Please design the ceiling of a two-bay claw machine cabinet. Two gantries hang from it, about 25 N each, and a 6.6 kg roof sits on top.

Datum: cabinet centre, top surface at z 0. The side walls' inner faces are at x ±288.8 and the front sheet's inner face is at y −160.8. All three are welded to the ceiling.

Each gantry takes four M4 screws from below, at x 70 either side of the bay centre (x ±144.7) and y ±146. The roof takes four M4 screws, also from below, into its own nuts at x ±144.7, y ±128. A lamp lead passes through a grommet for a 20 mm hole at x −34.7, y 0.

The back is closed by a flat 1.2 mm cover, 580 mm wide, with its outer face at y 162 and its top edge at z −8. It slides up into place, and its top must be held without any fastener. 600 a year, indoors.

Screws, welds and a hidden catch for the rear cover all come together here, and a shallow folded tray handles them in one piece. It is 1.2 mm DC01, laser cut and folded down on all four edges.

The front and side flanges are 14 mm deep and give the welds something to lie against. The rear flange is 20 mm deep and hangs 0.3 mm outside the cover. It overlaps the cover's top edge by 12 mm, so the cover can't be pulled backwards. The side flanges are notched at the rear to let the cover's corners in.

An M4 thread in 1.2 mm sheet would have fewer than two turns, so the eight gantry points are 5.4 mm holes for clinch nuts. They lie within 18 mm of the front and rear edges, where the folds make the sheet stiff. The roof screws only need 4.5 mm clearance holes.

The part in build123d (millimetres):

```python
"""Ceiling. Its rear flange laps the top of the rear cover from outside.

The origin lies on the top surface, 1.35 mm behind the cabinet's centre.
"""

import math
from build123d import *

T = 1.2  # cabinet sheet
CLEAR = {2: 2.4, 3: 3.4, 4: 4.5, 6: 6.6}
CLINCH = {3: (4.2, 6.3, 1.5), 4: (5.4, 7.9, 2)}  # self-clinching nuts: shank, body, height
HALF_W = 290
BACK = 162
FRONT = -162
BAY_X = HALF_W / 2 - T / 4
REAR_FLANGE = 20
COVER_LAP = 12
GROMMET_D = 20  # hole for the lamp lead's grommet
HEADER_FEED = (110, 0)  # header lamp's lead through the ceiling
HANGER_X, HANGER_Y = 70, 146  # gantry screws, from the middle of a bay
HEADER_SCREW_Y = 128
CUT = Mode.SUBTRACT
X, Y, Z = Vector(1, 0, 0), Vector(0, 1, 0), Vector(0, 0, 1)


def across(axis, value):
    """The sketch plane square to an axis: (y, z) for x, (x, z) for y, (x, y) for z."""
    return {"x": Plane.YZ.offset(value), "y": Plane.XZ.offset(-value), "z": Plane.XY.offset(value)}[axis]


def prism(shape, axis, start, end, mode=Mode.ADD):
    """Extrudes a flat sketch from one station on an axis to another."""
    extrude(across(axis, start) * shape, amount=abs(end - start), dir={"x": X, "y": Y, "z": Z}[axis] * math.copysign(1, end - start), mode=mode)


def block(xs, ys, zs, mode=Mode.ADD):
    with Locations((min(xs), min(ys), min(zs))):
        Box(*(max(s) - min(s) for s in (xs, ys, zs)), align=Align.MIN, mode=mode)


def rounds(axis, start, end, d, centres=((0, 0),), mode=Mode.ADD):
    with BuildSketch() as sketch:
        with Locations(*centres):
            Circle(d / 2)
    prism(sketch.sketch, axis, start, end, mode)


def holes(axis, start, end, d, centres=((0, 0),)):
    rounds(axis, start, end, d, centres, CUT)


def section(points, t=T, radii=None):
    """The section of a bent sheet: points run along the face that lies outside the first bend; radii are inside radii."""
    points = [Vector(*p) for p in points]
    ways = [(b - a).normalized() for a, b in zip(points, points[1:])]
    side = math.copysign(1, ways[0].cross(ways[1]).Z)
    normals = [Z.cross(w) * side for w in ways]
    skins = []
    for depth in (0, t):
        edges, last = [], points[0] + normals[0] * depth
        for k, corner in enumerate(points[1:-1]):
            a, b = normals[k], normals[k + 1]
            r = radii[k] if radii else t
            reach = r + t if ways[k].cross(ways[k + 1]).Z * side > 0 else -r
            centre = corner + (a + b) * (reach / (1 + a.dot(b)))
            arc = [centre - n * (reach - depth) for n in (a, (a + b).normalized(), b)]
            edges += [Edge.make_line(last, arc[0]), Edge.make_three_point_arc(*arc)]
            last = arc[2]
        skins += [*edges, Edge.make_line(last, points[-1] + normals[-1] * depth)]
    ends = [Edge.make_line(p, p + n * t) for p, n in ((points[0], normals[0]), (points[-1], normals[-1]))]
    return Face(Wire(skins + ends))


def fold(axis, start, end, points, t=T, radii=None):
    """A bent strip whose bends run along the axis."""
    prism(section(points, t, radii), axis, start, end)


def pan(w, h, left=0, right=0, bottom=0, top=0, t=T, way=-1, closed=True):
    """A sheet with its outer face on z = 0 and flanges of the given depths; closed: left and right lap the corners."""
    k, gap = 2 * t, t + 0.2
    xs, ys = (-w / 2 + k * bool(left), w / 2 - k * bool(right)), (-h / 2 + k * bool(bottom), h / 2 - k * bool(top))
    block(xs, ys, (0, way * t))
    for side, depth in ((-1, left), (1, right)):
        if depth:
            fold("y", *ys, [(side * (w / 2 - 2 * k), 0), (side * w / 2, 0), (side * w / 2, way * depth)], t)
            ends = [s * (h / 2 - gap * bool(d) * (not closed)) for s, d in ((-1, bottom), (1, top))]
            block((side * w / 2, side * (w / 2 - t)), ends, (way * k, way * depth))
    for side, depth in ((-1, bottom), (1, top)):
        if depth:
            fold("x", *xs, [(side * (h / 2 - 2 * k), 0), (side * h / 2, 0), (side * h / 2, way * depth)], t)
            ends = [s * (w / 2 - gap * bool(d)) for s, d in ((-1, left), (1, right))]
            block(ends, (side * h / 2, side * (h / 2 - t)), (way * k, way * depth))


def grid(centre, pitch):
    return [(centre[0] + i * pitch[0] / 2, centre[1] + j * pitch[1] / 2) for i in (-1, 1) for j in (-1, 1)]


REAR = BACK - T
INNER_FRONT = FRONT + T
HANGERS = [p for bay in (-BAY_X, BAY_X) for p in grid((bay, 0), (2 * HANGER_X, 2 * HANGER_Y))]
HEADER_SCREWS = grid((0, 0), (2 * BAY_X, 2 * HEADER_SCREW_Y))
CEILING_BACK = BACK + 0.3 + T
CEILING_Y = (INNER_FRONT + CEILING_BACK) / 2

centred = lambda points: [(x, y - CEILING_Y) for x, y in points]
with BuildPart() as part:
    pan(2 * (HALF_W - T), CEILING_BACK - INNER_FRONT, 14, 14, 14, REAR_FLANGE, closed=False)
    block((-HALF_W, HALF_W), (REAR - 0.3 - CEILING_Y, BACK + 0.2 - CEILING_Y), (-REAR_FLANGE, COVER_LAP - REAR_FLANGE + 2), CUT)
    holes("z", -T, 0, CLINCH[4][0], centred(HANGERS))
    holes("z", -T, 0, CLEAR[4], centred(HEADER_SCREWS))
    holes("z", -T, 0, GROMMET_D, centred([(HEADER_FEED[0] - BAY_X, HEADER_FEED[1])]))

result = part.part
```
